Two of these members hold the side frames of an electric wheelchair parallel and carry its controller box. The box sits on 1 mm washers.

Datum: the member's own axis, at mid-length.
- End faces butt against two flat plates, 485.9 mm apart. Each plate has four 6.6 mm holes on a 28 mm square about the axis.
- The box's seat is 20 mm above the axis. Two M5 screws enter from above at 110 mm either side of the middle, 14 mm off the axis, away from the second member.
- Plugs hang below the box: keep within 24 mm of the axis on the second member's side.
- Load: when one front wheel hangs free, each member takes about 100 N m of twist.
- Splash water and cleaning agents.
- Quantity: 600 a year.

Twist is the main load, so the section is closed: a 40 mm square with 2.5 mm walls. The shear stress is 100 N m / (2 × 37.5² × 2.5 mm³) = 14 MPa, which 6061-T6 carries easily.

An extrusion also lets me put a solid boss in each corner along the whole length. Sawn to 485.9 mm, the bar needs no end plates: four M6 holes, 20 mm deep, are tapped straight into the bosses on the 28 mm square.

The box's screws lie 14 mm off the axis, over the same line of bosses. Each M5 thread thus gets about 12 mm of metal, where the bare wall would give 2.5 mm. The end holes stop far short of them, so the threads don't meet.

The part in OpenSCAD (millimetres):

```openscad
// Crossmember. A hollow extrusion along z with a screw boss in each corner. The box lies on its +y face; the second member is toward +x.

$fn = 96;
eps = 0.01;

PLATE = 9.53;

BEAM_W = 25;
BEAM_Y = 265;
BEAM_IN = BEAM_Y - BEAM_W / 2;
INNER_PLATE_Y = BEAM_IN - PLATE;

// crossmembers
CROSS_W = 40;
CROSS_WALL = 2.5;
CROSS_BOLT = 28;
TRAY_BOLTS = [for (x = [-56, 56], y = [-110, 110]) [x, y]];

function turned(p, angle) = [
    p[0] * cos(angle) - p[1] * sin(angle),
    p[0] * sin(angle) + p[1] * cos(angle)
];

// The room that a drill leaves, from a spot on a face along +z. point: the drill's share of the diameter, less than 1 under a thread.
module bore(diameter, depth, point = 0.8) {
    rotate_extrude()
        polygon([
            [0, -eps],
            [diameter / 2, -eps],
            [diameter / 2, depth],
            [point * diameter / 2, depth],
            [0, depth + 0.3 * point * diameter]
        ]);
}

CROSS_BOLTS = [for (a = [-1, 1], b = [-1, 1]) [a * CROSS_BOLT / 2, b * CROSS_BOLT / 2]];
CROSS_VOID = [
    for (k = [0:3])
        for (p = [[CROSS_W / 2 - CROSS_WALL, -8], [CROSS_W / 2 - CROSS_WALL, 8], [11, 8], [8, 11]])
            turned(p, 90 * k)
];

module member() {
    difference() {
        linear_extrude(height = 2 * INNER_PLATE_Y, center = true)
            difference() {
                square(CROSS_W, center = true);
                polygon(CROSS_VOID);
            }

        for (p = CROSS_BOLTS, end = [-1, 1])
            translate([p[0], p[1], end * INNER_PLATE_Y])
                rotate([end > 0 ? 180 : 0, 0, 0])
                    bore(6, 20);

        for (i = [0, 1])
            translate([-CROSS_BOLT / 2, CROSS_W / 2, TRAY_BOLTS[i][1]])
                rotate([90, 0, 0])
                    bore(5, 14);
    }
}

member();
```
